A flat copper chamber is vented in the brazing furnace, leak tested, pumped down and given its water through this part, which must then seal it for good. It is brazed into a round seat of 2.1 mm bore; take the seat's mouth, on its axis, as datum. Inward, the seat's upper half ends in a ball of 1.05 mm radius centred 5.5 mm from the mouth. Outward, the finished part has to stay within 5 mm, the edge of the plates that shelter it. From 1.1 mm out, the feet of soldered fins lie 1 mm above the axis; below the axis 3.3 mm is free. Soldering at 170 °C later raises the inside to 0.69 MPa over atmosphere. The need is 30,000 a year.

Sealing by squeezing needs a soft metal that welds to itself cold, so the part is copper tube, 2 mm across with a 0.4 mm wall. In its seat it leaves 0.05 mm all round for braze. It reaches 5.5 mm in, just short of where the ball would stop it.

The tube is cut with a long tail for the charging head. After charging it is pinched, cropped and welded, which gives the finished shape.

It stays round for 1.2 mm outside the mouth and tapers over 1.4 mm to a flat 0.4 mm thick, half of its two walls together. That squeeze welds the walls. The flat is 1.4 mm long and ends in a welded bead, a second seal, whose tip is 4.8 mm out.

The round tube's crest is level with the fins' feet, so the flat is set 0.8 mm below the axis. The bead then clears the feet by 1 mm.

The part in FreeCAD (millimetres):

```python
"""Fill tube. Along z, 0 at the seat's mouth and positive outward; +y is down, away from the fins. After charging it is pinched flat toward +y, and its tip welded to a bead."""

import math

import FreeCAD as App
import Part
from FreeCAD import Vector

TUBE_D, TUBE_WALL, TUBE_IN, TUBE_OUT = 2, 0.4, 5.5, 1.2  # round inside and outside the seat
TAPER_L, PINCH_L, PINCH_W = 1.4, 1.4, 2.8
PINCH_T = TUBE_WALL  # half of both walls, which welds them cold
BEAD_W, BEAD_D = 3, 1.6

side, flat, bore = (TUBE_D - PINCH_T) / 2, TUBE_OUT + TAPER_L, TUBE_D / 2 - TUBE_WALL

round_end = Part.Wire(Part.makeCircle(TUBE_D / 2, Vector(0, 0, TUBE_OUT)))
flat_end = Part.Wire(Part.Ellipse(Vector(0, side, flat), PINCH_W / 2, PINCH_T / 2).toShape())
taper = Part.makeLoft([round_end, flat_end], True)
pinch = Part.Face(flat_end).extrude(Vector(0, 0, PINCH_L))

tip = Vector(0, side, flat + PINCH_L)
arc = Part.ArcOfEllipse(Part.Ellipse(tip, BEAD_W / 2, BEAD_D / 2), 0, math.pi).toShape()
chord = Part.LineSegment(tip - Vector(BEAD_W / 2, 0, 0), tip + Vector(BEAD_W / 2, 0, 0)).toShape()
bead = Part.Face(Part.Wire([arc, chord])).revolve(tip, Vector(1, 0, 0), 360)

seat_end = Vector(0, 0, -TUBE_IN)
tube = Part.makeCylinder(TUBE_D / 2, TUBE_IN + TUBE_OUT, seat_end)
hollow = Part.makeCylinder(bore, TUBE_IN + TUBE_OUT, seat_end)

# the bore narrows to a point at the pinch: a cone leaning toward the side
lean = App.Matrix(
    1, 0, 0, 0,
    0, 1, side / TAPER_L, 0,
    0, 0, 1, 0,
    0, 0, 0, 1,
)
mouth = Part.makeCone(bore, 0, TAPER_L).transformGeometry(lean)
mouth = mouth.translated(Vector(0, 0, TUBE_OUT))

result = taper.fuse(pinch).fuse(bead).fuse(tube).cut(hollow).cut(mouth)
Part.show(result)
```
